One upright joins the base of a counter-top potato cutter to the table above it. Its ends stand in two 28 mm bores, each 47 mm deep, whose floors are 254 mm apart, so 160 mm shows between them. An M8 screw enters each socket from behind, 34 mm above the lower floor and 32 mm below the upper one; the tips must keep the table from turning over the base. The user's pull bends the upright forward with up to 185 N·m at the lower socket. It is splashed and wiped every day, and 1,500 are made a year.

Bending decides the section. A 28 mm steel tube with a 3 mm wall, in S355, is a stock size that fills the bores. It is 254 mm long, so it bottoms in both sockets and sets the table's height without measuring.

The ends are turned to 27.9 mm over 47.5 mm, which lets them slide in, and chamfered 1 mm. Two flats, 10 mm high and 13 mm from the axis, face the screws. A screw tip on a flat holds against twisting, where on a round it could slip. Seven ring grooves, 1.6 mm wide, go down to 26.4 mm diameter. They make the weakest visible section: 185 N·m over 935 mm³ is about 200 MPa, against a yield stress of 355 MPa. Chrome plating takes the daily wiping.

The model, in FreeCAD:

```python
"""Column, upright, with its origin on the axis at mid-length; the screws come from -x.

COLUMN_Z (the lower socket's floor), BASE_SCREW_Z and TABLE_Z count up from the base's underside, TABLE_SCREW_Z from TABLE_Z.
"""

import FreeCAD as App
import Part
from FreeCAD import Vector

COLUMN_D, COLUMN_WALL, COLUMN_L, COLUMN_Z = 28, 3, 254, 18
COLUMN_FIT, COLUMN_FIT_L = 27.9, 47.5  # the ends in the sockets
COLUMN_GROOVES, COLUMN_GROOVE_W, COLUMN_GROOVE_D = (-58, -43, -12, 0, 12, 43, 58), 1.6, 26.4
BASE_SCREW_Z = 52
TABLE_SCREW_Z = -24
FLAT_X, FLAT_W = -13, 10  # flats under the screws' tips keep the table from turning over the base
TABLE_Z = 264
COLUMN_MIDDLE = COLUMN_Z + COLUMN_L / 2
COLUMN_SCREWS = (BASE_SCREW_Z, TABLE_Z + TABLE_SCREW_Z)


def cylinder(diameter, length, z=0):
    """Upright cylinder on the axis, centred at height z."""
    return Part.makeCylinder(diameter / 2, length, Vector(0, 0, z - length / 2))


grooves = [
    cylinder(COLUMN_GROOVE_D + 4, COLUMN_GROOVE_W, z).cut(cylinder(COLUMN_GROOVE_D, COLUMN_GROOVE_W, z))
    for z in COLUMN_GROOVES
]

flats = [
    Part.makeBox(
        COLUMN_D,
        COLUMN_D,
        FLAT_W,
        Vector(FLAT_X - COLUMN_D, -COLUMN_D / 2, z - COLUMN_MIDDLE - FLAT_W / 2),
    )
    for z in COLUMN_SCREWS
]

column = cylinder(COLUMN_FIT, COLUMN_L)
column = column.makeChamfer(1, [e for e in column.Edges if e.isClosed()])
column = column.fuse(cylinder(COLUMN_D, COLUMN_L - 2 * COLUMN_FIT_L))
column = column.cut(grooves)
column = column.cut(cylinder(COLUMN_D - 2 * COLUMN_WALL, COLUMN_L + 2))
column = column.cut(flats)

result = column
Part.show(result)
```
